Cables for a robot arm rise through its waist inside this fixed sleeve, which also keeps the gear grease away from them. Taking the underside of the base's ceiling as zero, the sleeve is held in a hole of Ø64 H7 up to 11, above which the hole widens to Ø70.4 up to 13.3 and to Ø73.2 up to 16, where the reducer's face closes over it and where an O-ring of 2 mm cord has to seal; from there the parts round it leave a bore of Ø66, and a 64 x 80 x 8 lip seal turns round it between 158 and 166, under an opening that ends at 170. The seal turns 167° each way at up to 137°/s and is lowered over the sleeve blind, the lead bundle is 32 across with plugs up to 30, and 300 sleeves are made a year. A slit plastic bush, with a neck for a bore of 54 and a rounded mouth of Ø50, is pressed into each end to keep the leads off the edge, the upper one after the seal is on.

C45 tube, turned and then ground, gives a seal track and a press seat that run true to each other, because both are ground in one holding. The seat is Ø64.05, which leaves 0.01 to 0.06 mm of interference in the H7 hole.

A Ø70 collar stops the sleeve at the right depth. It also squeezes the O-ring to (73.2 − 70) / 2 = 1.6 mm against the wall of the recess. The collar ends at 15.7, which is 0.3 short of the reducer's face, so the reducer bears on the base alone.

Above it the shank is Ø64, 1 mm clear of the Ø66 bore all round. The track is induction hardened from 152 to 171, past both edges of the seal. The last 12 mm taper down to Ø60, to open the lip as it comes down. Seal makers ask for these 4 mm under the shaft's diameter on shafts of 50 to 70. An end of Ø61 would be 1 mm too wide: the Ø66 bore lets the lip arrive up to 1 mm off centre, so the rim could catch it unseen. Ø60 leaves 3 mm of wall at the mouth. A bore of 54 takes the bushes, whose Ø50 passes bundle and plugs, and leaves a 5 mm wall along the shank. The length of 183 brings the mouth 13 above the opening.

The model, in CadQuery:

```python
"""J1 cable sleeve."""

import cadquery as cq

BASE_CEILING = 110
J1_FACE = 126
SLEEVE_COLLAR = 70

COLLAR_GAP = 0.3  # over the J1 sleeve's collar, so that the reducer's carrier bears on the base alone

# seat and shank are ground, and masked for the paint with the collar
seat, seat_end = 64.05 / 2, 11
collar, collar_end = SLEEVE_COLLAR / 2, J1_FACE - BASE_CEILING - COLLAR_GAP
shank, length = 64 / 2, 183
bore = 54 / 2
chamfer = 0.3
lead = (2, 12)  # a long taper on the far end, which opens a seal's lip: depth, length

sleeve = (
    cq.Workplane("XZ")
    .polyline([
        # outside
        (seat - chamfer, 0),
        (seat, chamfer),
        (seat, seat_end),
        (collar - chamfer, seat_end),
        (collar, seat_end + chamfer),
        (collar, collar_end - chamfer),
        (collar - chamfer, collar_end),
        (shank, collar_end),
        (shank, length - lead[1]),
        (shank - lead[0], length),
        # bore
        (bore + chamfer, length),
        (bore, length - chamfer),
        (bore, chamfer),
        (bore + chamfer, 0),
    ])
    .close()
    .revolve(360, (0, 0, 0), (0, 1, 0))
)

result = sleeve
```
